In a solenoid valve, a loose pin carries the armature's thrust through the magnet's pole to the end of a small spool. Measured from the stop face on which the armature lands, a 4.8 mm round hole runs 16.3 mm back through stop and pole, the spool's flat 7 mm end stands 24.8 mm back in neutral, and the armature must then stand 3 mm in front, ready for a 3 mm stroke. The tube round the armature is closed at its far end and full of mineral oil, which must pass the pin in the hole; the pin must not lead magnetic flux across the working gap, should be designed for a thrust of 200 N, and is needed 4,000 times a year.

The pin has to fill the distance between spool and armature in neutral: 24.8 + 3 = 27.8 mm. That length gives the spool its full 3 mm stroke.

It is sawn from drawn hexagon bar, 4 mm across flats, and its ends are ground to length. The corners measure 4.62 mm, so they guide the pin in the 4.8 mm hole with 0.18 mm of play, while oil passes along the flats. The free area is 18.1 - 13.9 = 4.2 mm². A round pin with the same play would leave only 1.3 mm². Oil has to flow here because each stroke takes 13.9 × 3 = 42 mm³ of pin out of the closed tube.

Stainless steel 303 is practically non-magnetic, so the pin doesn't bridge the working gap. Strength decides nothing: 200 N on 13.9 mm² is 14 MPa.

The part in CadQuery (millimetres):

```python
"""Push pin. Hexagon bar: oil passes along its flats.

z = 0 is the pin's end on the spool, 24.8 behind the stop face in neutral; z runs toward the armature.
PILOT_X, the valve body's end face, and the spool's end are measured from the body's middle, POLE_Z from that end face.
"""

import math

import cadquery as cq

PILOT_X = 34.5
PILOT_STROKE = 3
PILOT_SPOOL = dict(end=30)
POLE_Z = 20
BUSH_OUT = 0.3
ARMATURE_Z = POLE_Z + BUSH_OUT + PILOT_STROKE
PIN_AF = 4
PIN_L = PILOT_X + ARMATURE_Z - PILOT_SPOOL["end"]

result = cq.Workplane("XY").polygon(6, PIN_AF / math.cos(math.pi / 6)).extrude(PIN_L)
```
